Rolls of dicing tape, up to 200 mm in diameter and 290 mm wide, are pushed by hand onto a mandrel that stands out from a machine's side plate, and this part stops them at the inner end and keeps their turns in line. Measured from the plate, the mandrel's end face is at 31 mm and the fixed bearing housing ends at 18 mm; the end face is a 75 mm tube round a hub with four M4 threads on a 48 mm circle, and a 20 mm spindle passes through. The roll's core measures 76.2 mm inside and 88 mm outside, a neighbouring roller's collar comes within 130 mm of the axis, and the part turns with the roll; 60 a year.

All that is asked for is a flat wall as large as the biggest roll, so this is a disc of 200 mm, cut by laser from 3 mm 5052 sheet and anodised black. At 60 a year that needs no tool.

- **Thickness:** the disc lies from 28 to 31 mm. The 4 mm heads of its screws then end at 24 mm and turn 6 mm clear of the bearing housing.
- **Stiffness:** the push of a roll comes through its core, 38 to 44 mm from the axis. It presses the disc away from the mandrel's end, so only the four screws hold the sheet, 24 mm from the axis. Even 100 N on one side of the core, taken by one screw through a strip 20 mm long and 20 mm wide, bends it by only about 0.1 mm, at 67 N/mm², a third of the yield strength of 5052-H32. Further out it only guides the edges of the tape.
- **Holes:** four of 4.5 mm on the 48 mm circle.
- **Bore:** 21 mm. It leaves about 0.5 mm round the spindle, more than the 0.25 mm play of the screws, so the disc never binds there.

The model, in build123d:

```python
"""Roll flange. z runs along the spindle, away from the side plate; z = 0 is the disc's face toward the plate, 28 mm from it."""

import math
from build123d import *

RIGHT = (1, 0, 0)
LEFT = (-1, 0, 0)
BACK = (0, 1, 0)
UP = (0, 0, 1)
CLEAR = {3: 3.4, 4: 4.5, 5: 5.5, 6: 6.6, 10: 10.5}  # ISO 273
AXES = (0, 90, 180, 270)
ROLL_FLANGE = 200
SPINDLE_D = 20
FLANGE_T = 3
FLANGE_R = 24


def aim(at, way, x=None):
    """The place at a point whose z points along way, and whose x points along x."""
    return Plane(origin=at, x_dir=x or (BACK if way in (RIGHT, LEFT) else RIGHT), z_dir=way).location


def polar(r, angles, z=0):
    return [(r * math.cos(math.radians(a)), r * math.sin(math.radians(a)), z) for a in angles]


FLANGE_HOLES = polar(FLANGE_R, AXES)
CUT = Mode.SUBTRACT
FROM_BASE = (Align.CENTER, Align.CENTER, Align.MIN)


def rect(u, v, r=0):
    return [(u[0], v[0], r), (u[1], v[0], r), (u[1], v[1], r), (u[0], v[1], r)]


def outline(points):
    """A face through the corners (u, v) or (u, v, radius)."""
    spots, runs = [Vector(*p[:2]) for p in points], []
    for k, (p, here) in enumerate(zip(points, spots)):
        back, on = (spots[k - 1] - here).normalized(), (spots[(k + 1) % len(spots)] - here).normalized()
        r, half = p[2] if len(p) > 2 else 0, math.radians(back.get_angle(on)) / 2
        runs.append([here + back * (r / math.tan(half)), here + (back + on).normalized() * (r / math.sin(half) - r), here + on * (r / math.tan(half))] if r else [here])
    edges = []
    for run, after in zip(runs, runs[1:] + runs[:1]):
        edges += [Edge.make_three_point_arc(*run)] if len(run) > 1 else []
        edges += [Edge.make_line(run[-1], after[0])] if (run[-1] - after[0]).length > 1e-6 else []
    return Face(Wire(edges))


def turned(points, mode=Mode.ADD):
    """Revolves an outline (radius, z) about z."""
    revolve(Plane.XZ * outline(points), Axis.Z, mode=mode)


def ring(bore, d, z, mode=Mode.ADD):
    turned(rect((bore / 2, d / 2), z), mode)


def boss(spots, way, d, length, mode=Mode.ADD):
    with Locations(*[aim(p, way) for p in spots]):
        Cylinder(d / 2, length, align=FROM_BASE, mode=mode)


def drill(spots, way, d, depth):
    boss(spots, way, d, depth, CUT)


d = ROLL_FLANGE

with BuildPart() as disc:
    ring(SPINDLE_D + 1, d, (0, FLANGE_T))
    drill(FLANGE_HOLES, UP, CLEAR[4], FLANGE_T)

result = disc.part
```
